A model dumper's track sprocket sits on a 3 mm shaft that passes through the hull wall. This part holds the shaft's two bearings. Distances run outward from the wall's inner face.

Requirements:
- Wall 1.5 thick, with a 9 mm hole on the shaft's axis and two M1.6 clearance holes 13 apart, on a line 25 degrees off vertical, countersunk on the inside.
- Bearings 3 x 7 x 3 with a flange of 8.1 x 0.8. The shaft's collar meets the inner one at 0, the sprocket's hub the outer one at 8.5.
- The track's edge passes at 5.0. Beyond that, only a radius of 6.6 is free.
- The track pulls horizontally at 15.0 with up to 50 N.
- Damp sand outside.
- 600 a year, two per machine.

Everything here is round about one axis, so the housing is turned from aluminium 6061-T6, and only the two screw holes are off centre.

The bore runs straight through at 6.99 mm, a light press for both 7 mm bearings, and a 0.3 mm lead-in at each end starts them. The body is 6.9 mm long; with a bearing flange on each end it fills the 8.5 mm between collar and hub.

A short spigot of 8.96 mm centres it in the wall. The 16 mm flange lies on the outside and is 2.5 mm thick, which leaves 1 mm to the track's edge. It carries the M1.6 threads itself, so the screws come from inside and no head faces the track. The pull tips the flange with 50 x 13.5 = 675 N mm, about 50 N on the harder-loaded screw. Beyond the flange a 9 mm boss stays well inside the free radius.

The outer bearing's face lies open to the damp sand beside the sprocket's hub. Metal shields would leave a gap that grit can pass, so that bearing is one with rubber contact seals (2RS), in the same flanged 3 x 7 x 3 size; the bore is the same for both bearings. The seals rub on the inner ring, but their drag is slight beside a track pull of up to 50 N.

The part in CadQuery (millimetres):

```python
"""Axle housing."""

import cadquery as cq

BEARING_PRESS = 0.01
LEAD_IN = 0.3  # at the mouths of the bearing seats
HULL_T = 1.5
F683 = (3, 7, 3, 8.1, 0.8)  # flanged ball bearings, the outer one with rubber contact seals: bore, outside, width, flange and its width
HOUSING_L = 8.5
HOUSING_D = 9
HOUSING_FLANGE = 2.5
HOUSING_PCD = 13
AXLE_HOUSING = [
    (HOUSING_D / 2 - 0.22, F683[4]),
    (HOUSING_D / 2 - 0.02, F683[4] + 0.2),
    (HOUSING_D / 2 - 0.02, HULL_T),
    (8, HULL_T),
    (8, HULL_T + HOUSING_FLANGE),
    (HOUSING_D / 2, HULL_T + HOUSING_FLANGE),
    (HOUSING_D / 2, HOUSING_L - F683[4] - 0.2),
    (HOUSING_D / 2 - 0.2, HOUSING_L - F683[4]),
]

housing = (
    cq.Workplane("XZ")
    .polyline([(0, AXLE_HOUSING[0][1])] + AXLE_HOUSING + [(0, AXLE_HOUSING[-1][1])])
    .close()
    .revolve(360, (0, 0, 0), (0, 1, 0))
)

# bearing bore, with a lead-in at each end
housing = housing.faces(">Z").workplane(origin=(0, 0, 0)).hole(F683[1] - BEARING_PRESS)
housing = housing.faces("<Z or >Z").edges(cq.selectors.RadiusNthSelector(0)).chamfer(LEAD_IN)

# screw holes in the flange
housing = (
    housing.faces(">Z")
    .workplane(origin=(0, 0, 0))
    .pushPoints([(-HOUSING_PCD / 2, 0), (HOUSING_PCD / 2, 0)])
    .hole(1.6)
)

result = housing
```
